- Seals the slanted joint between a robot joint's housing and its plastic cap, to IP54.
- Datum: the housing's flat, slanted face, measured from the point where the joint's axis crosses it.
- Outer edge of the face: an oval 114.1 × 102.5 mm, its centre 1.7 mm toward the low side.
- A lip stands 2.5 mm high on the face. Its outline is an oval 107.2 × 97.5 mm, its centre 1.0 mm toward the low side.
- With the cap screwed down on its own stops, the gap between the faces is 1 mm.
- The cap's rim is 2.2 mm thick. The joint's axis leans 27° from square to the face, so across the gap the rim's outer edge lies about 0.5 mm farther toward the high side than the housing's.
- The cap is a thin moulding on three screws near its middle and can't press hard at the rim.
- The cap is opened for service.
- 2,400 a year.

A thin cap held near its middle can't squeeze solid rubber evenly, so the gasket is soft silicone foam. At 1.5 mm thick it closes by a third to fill the 1 mm gap, which also takes up some warp in the moulding.

It is a flat oval ring, cut from sheet. The inner oval is 107.4 × 97.7 mm, about 0.1 mm clear of the lip, so the lip places the gasket and no glue is needed. The outer oval is 112.9 × 101.9 mm, its centre 1.4 mm toward the low side. It stays about 0.3 mm inside the housing's edge at the sides and the high end, and 0.8 mm at the low end. With only 0.3 mm at the low end too, the foam would stand about 0.2 mm out past the cap's edge, where it would show and could catch a cloth. So that end comes in by a further 0.5 mm, as far as the cap's edge does across the gap, and lies about 0.3 mm inside the cap.

Because the two ovals have different centres, the ring's width varies from 2.1 mm at the sides to 3.1 mm at the low end.

The part in FreeCAD (millimetres):

```python
"""Cap gasket large. Lies round the lip on a housing's slanted face."""

import math
import FreeCAD as App
import Part
from FreeCAD import Vector

CAP_WALL = 2.2
CAP_DRAFT = 0.6
CROWN = 2.5
GASKET_GAP = 1
GASKET_T = 1.5
LIP_H = 2.5


def cos(a):
    return math.cos(math.radians(a))


def tan(a):
    return math.tan(math.radians(a))


class LARGE:
    r = 52.5
    band_r = 49
    mouth = -61
    top = 81.5
    top_r = 48
    split = 38
    slant = 27


def barrel_radius(s, z):
    """Radius of a joint's barrel at height z over its neck."""
    end, end_r = (s.top - CROWN, s.top_r) if z > 0 else (s.mouth, s.band_r)
    return s.r - tan(CAP_DRAFT) * z - (s.r - end_r - tan(CAP_DRAFT) * end) * (z / end) ** 2


def rim_oval(s, inset, lean=0.0):
    """Centre and half axes of the oval that lies so far inside the barrel on the slanted face."""
    rise = s.r * tan(s.slant)
    near = (barrel_radius(s, s.split + rise) - inset) / cos(s.slant)
    far = (barrel_radius(s, s.split - rise) - inset) / cos(s.slant) - lean * tan(s.slant)
    return (near - far) / 2, (near + far) / 2, barrel_radius(s, s.split) - inset


def oval(centre, along, across):
    return Part.Face(Part.Wire(Part.Ellipse(Vector(centre, 0, 0), along, across).toShape()))


def gasket_ovals(s):
    """Outside and inside of the gasket. At the low end the outside leans in with the barrel across the gap, to stay under the cap's rim."""
    return rim_oval(s, 0.3, GASKET_GAP), rim_oval(s, CAP_WALL + 0.2, LIP_H)


s = LARGE

outer, inner = gasket_ovals(s)
up = Vector(0, 0, GASKET_T)
result = oval(*outer).extrude(up).cut(oval(*inner).extrude(up))
Part.show(result)
```
